A toothed belt on a small servo motor must not walk off the outer end of its aluminium pulley. The pulley is 38.65 mm across the teeth; the belt's back runs 1.6 mm above that. At the end face the pulley has a 14 mm bore, opened to 15 by a chamfer, and the shaft inside ends 0.5 mm below the face. One M5 cap screw with an 8.5 mm head goes into the shaft's end and is tightened to 4 kN. We need the piece between screw head and pulley that holds the pulley on and keeps the belt in. There are three in each robot and 400 robots a year, so 1,200 pieces. The bay is dry and closed.

One flat disc can do both jobs, as belt guide and as clamping washer. It is laser cut from 2 mm S235, tumbled so that no burr cuts the belt's edge, and zinc plated.

The belt's back lies at 38.65 + 3.2 = 41.85 mm. A disc of 44 mm therefore stands about 1 mm above it all round, enough to turn back a belt that wanders.

The thickness comes from the screw. Its head presses inside the 15 mm mouth of the bore, so it tries to dish the disc. The moment is 4,000 × (7.5 − 4.25) / π = 4,140 N·mm, on a section of 38.5 × 2² / 6 = 25.7 mm³. That gives 161 MPa against a yield of 235, but only as a mean across the disc. The stress peaks at the hole: an elastic plate would see some 740 MPa there, so that edge yields a little as the screw is tightened. What counts is the load at which the whole disc gives way. Its plastic moment is 235 × 2² / 4 = 235 N·mm per mm, and for a plate with these radii the limit is 2π × 3.34 × 235 = 4,930 N. So 2 mm holds the 4 kN, with about a fifth to spare. At 1.5 mm the limit would be 2,770 N, and the disc would dish. The hole is the normal 5.5 mm clearance for M5.

The part in build123d (millimetres):

```python
"""Motor pulley flange."""

from build123d import *

CLEARANCE = {3: 3.4, 4: 4.5, 5: 5.5, 6: 6.6, 8: 9, 10: 11, 12: 13.5}
END_WASHERS = {"Pinion washer": (32, 8, 4), "Motor pulley flange": (44, 5, 2), "Wrist pulley flange": (40, 4, 2),
               "Shaft washer": (14, 4, 2)}  # diameter, screw, thickness


def ring(inside, outside, width):
    with BuildPart() as piece:
        with BuildSketch():
            Circle(outside / 2)
            Circle(inside / 2, mode=Mode.SUBTRACT)
        extrude(amount=width)
    return piece.part


name = "Motor pulley flange"

diameter, screw, thick = END_WASHERS[name]

result = ring(CLEARANCE[screw], diameter, thick)
```
